- Holds the moving end of a flat cable on a stage that travels 334 mm fore and aft. The cable stands on edge and rolls in a loop between this part and the chamber's left wall.
- Datum: the stage beam's top face, midway between two M3 threads that lie 16 mm apart along the travel. The beam is 6 mm thick.
- The wall's face is 33 mm to the left. The cable is 1.3 mm thick and should roll at a radius of about 14 mm.
- A bought clamp holds the cable on the side toward the wall. Its two M3 screws are 19 mm apart, one above the other, centred 21 mm up.
- Room: a motor's side is 14.8 mm behind the datum, and the deck is 50 mm above it.
- The only load is the cable's own stiffness. Up to 60 °C.
- 800 needed yearly.

With so little load, position is what counts: the post's face sets the loop's radius. In 8 mm bar that face is 29 mm from the wall, which gives (29 − 1.3) / 2 = 13.9 mm.

A piece of flat bar, 24 × 35 mm, needs only sawing, drilling and tapping. A bent bracket would need a foot beside the upright, and the screws can go straight down through a bar instead. Two 3.4 mm holes run its full height, with 2.3 mm of metal on either side, and M3 × 40 screws reach 5 mm into the beam.

The clamp's two M3 threads cross the bar midway between those holes, 4.8 mm from each, so neither pair of screws meets the other. The height of 35 mm leaves 3 mm of metal above the upper thread, and the screw heads stay well below the deck.

It is 24 mm long, which keeps it clear of the motor by almost 3 mm. It is black anodised, as it stands in a dark chamber.

The part in CadQuery (millimetres):

```python
"""Cable post."""

import cadquery as cq

PLATE_T = 6
RAIL_H = 13
CARRIER_Z = 131
CARRIER_T = 7
BEAM_Z = CARRIER_Z + CARRIER_T + RAIL_H
RIBBON_Z = 178
RIBBON_PITCH = 19
POST_T = 8
POST_H = 35
POST_PITCH = 16
CLEAR = {2.5: 2.9, 3: 3.4, 4: 4.5, 5: 5.5}

post = (
    cq.Workplane("XY")
    .box(POST_PITCH + 8, POST_T, POST_H, centered=(True, True, False))
    .faces(">Z")
    .workplane(origin=(0, 0, 0))
    .rarray(POST_PITCH, 1, 2, 1)
    .hole(CLEAR[3])
    .faces("<Y")
    .workplane(origin=(0, 0, RIBBON_Z - BEAM_Z - PLATE_T))
    .rarray(1, RIBBON_PITCH, 1, 2)
    .hole(3)
)

result = post
```
